The cartridge holder of a caulking gun turns by hand on a fixed spigot, 22 mm across and widening to 22.4 mm at a 42 mm flange. This piece fills the 2.5 mm between that flange and the holder's flat steel floor, of which paint may take 0.2 mm. It houses a wave washer, 28 x 36 mm, that works at a height of 1.5 mm against the flange, and passes its 170 N to the floor; the gun's thrust goes elsewhere. Rain and dust reach the joint, and it gets no grease in service. Yearly need: 100,000.

With no grease and painted steel turning beside it, I choose acetal, which slides dry and doesn't rust. It is injection moulded, with its flat face on the parting.

The ring is 42 mm across, level with the flange, so it covers the washer and keeps coarse dirt out. Its rim is 2.1 mm thick. That leaves 0.4 mm to the flange, or 0.2 mm after paint, so the washer's spring and not the rim sets the pressure.

A 36.5 mm recess takes the washer with 0.5 mm to spare. Its floor is 1.0 mm thick, which with the washer's 1.5 mm makes up the 2.5 mm. The flat face spreads 170 N over about 980 mm², under 0.2 MPa. The 22.8 mm bore clears the widest part of the spigot, and the outer rim tapers slightly to leave the mould.

The model, in CadQuery:

```python
"""Swivel spacer."""

import cadquery as cq

CUP_X = -2.5
FLANGE_D = 42
SPIGOT_D = 22
SPIGOT_TAPER = 0.2
WAVE_H = 1.5
WAVE_BORE = 36.5
SPACER_GAP = 0.4  # to the frame's flange; the coats take half of it
SPACER_T, SPACER_FLOOR = -CUP_X - SPACER_GAP, -CUP_X - WAVE_H

bore, recess, rim = SPIGOT_D / 2 + 2 * SPIGOT_TAPER, WAVE_BORE / 2, FLANGE_D / 2

spacer = (
    cq.Workplane("XZ")
    .polyline([(bore, 0), (rim, 0), (rim - 0.1, SPACER_T), (recess + 0.1, SPACER_T), (recess, SPACER_FLOOR),
               (bore + 0.05, SPACER_FLOOR)])
    .close()
    .revolve(360, (0, 0, 0), (0, 1, 0))
)
# outer edge of the rim's top, then of the recess floor
spacer = spacer.faces(">Z").edges(cq.selectors.RadiusNthSelector(-1)).fillet(0.5)
spacer = spacer.faces("|Z").faces(">Z[1]").edges(cq.selectors.RadiusNthSelector(-1)).fillet(0.25)

result = spacer
```
